- Job: one line of warning text on the underside of a motor, where the fitter looks up while connecting cables.
- Surface: a painted barrel, 122 across, straight from 61 mm behind the mounting face.
- Neighbour: a larger label on the same line begins at 157.
- The text runs round the barrel and must be readable from straight below.
- Warm surface, paint mist, solvent wiping.
- Quantity: 600 a year.

Readable from below means that the strip must not climb too far up the sides. At 82 long it covers 77° of the barrel, so its ends turn away by 38°. Seen from below it still shows 76 of its 82 mm.

One line of text needs little height, so it is 11 wide. It lies from 143 to 154, 3 in front of the larger label, and the two read together.

The material is yellow self-adhesive polyester, 0.2 thick, laser-cut. It follows the curve without forming. The corners have a 1 mm radius, because a sharp corner is where a wiped label starts to lift.

The model, in CadQuery:

```python
"""Warning strip. z = 0 is its front edge, 143 behind the mounting face, and z points rearward; x points down from the motor's axis."""

import math
import cadquery as cq

BARREL_D = 122
LABEL_T, LABEL_CORNER = 0.2, 1
WARNING_STRIP = (143, 11, 82)


def curved_label(d, width, length, thick, corner):
    """A rectangle laid on a cylinder, with its middle on x."""
    span = math.degrees(length / (d / 2))
    return (
        cq.Workplane("XZ")
        .moveTo(d / 2, 0)
        .rect(thick, width, centered=False)
        .revolve(span, (0, 0, 0), (0, 1, 0))
        .rotate((0, 0, 0), (0, 0, 1), -span / 2)
        .edges("%LINE and (not |Z)")
        .fillet(corner)
    )


result = curved_label(BARREL_D, *WARNING_STRIP[1:], LABEL_T, LABEL_CORNER)
```
